Between a gripper's lid and its housing, dust and splashes must be kept from the electronics, in 500 units a year. The lid's flat flange measures 103.4 x 73.4 mm with 3.7 mm corners, and stands 0.7 mm above a ledge that runs from 1.1 to 2.4 mm inside the housing's 106 x 76 rim. Four round posts of 10 mm pass up through 10.4 mm holes in the flange at (±44.5, ±29.5) from its centre, and must be sealed too; the lid comes off for repairs, and the seal should come with it.

One flat seal can close both leak paths, the ledge and the four posts. It is cut from self-adhesive closed-cell foam, which needs only a simple blade tool, and stuck to the lid so that both lift off together.

The foam is 1 mm thick and is squeezed to 0.7 in the gap. That seals with little force on a thin lid.

The outline follows the flange. The band is 2.1 wide, of which 1.1 rests on the ledge; the rest makes it easier to handle. Round each post the band grows into a ring with a 9.6 hole, which grips the 10 mm post by 0.2 on each side. The rings are 14.2 across and stay just inside the flange's edge, so seal and rings are a single piece.

The model, in build123d:

```python
"""Lid gasket. Seals the lid on the shell's ledge and round the four posts."""

from build123d import *

SHELL_W = 106
SHELL_D = 76
SHELL_R = 5
RIM_LIP = 1.1
LID_PLAY = 0.2
LID_INSET = RIM_LIP + LID_PLAY
LID_GASKET_T, LID_GASKET_W, LID_GASKET_GRIP = 1, 2.1, 0.2  # closed-cell foam, squeezed to 0.7
FRAME_W = 99
FRAME_D = 69
POST_D = 10
POSTS = [(x * (FRAME_W - POST_D) / 2, y * (FRAME_D - POST_D) / 2) for x in (-1, 1) for y in (-1, 1)]


def rim_outline(inset):
    """The outline of the shell's rim, drawn in."""
    with BuildSketch() as outline:
        RectangleRounded(SHELL_W - 2 * inset, SHELL_D - 2 * inset, SHELL_R - inset)
    return outline.sketch


with BuildPart() as gasket:
    with BuildSketch():
        add(rim_outline(LID_INSET))
        add(rim_outline(LID_INSET + LID_GASKET_W), mode=Mode.SUBTRACT)
        with Locations(*POSTS):
            Circle(POST_D / 2 + LID_GASKET_W)
            Circle(POST_D / 2 - LID_GASKET_GRIP, mode=Mode.SUBTRACT)
    extrude(amount=LID_GASKET_T)

result = gasket.part
```
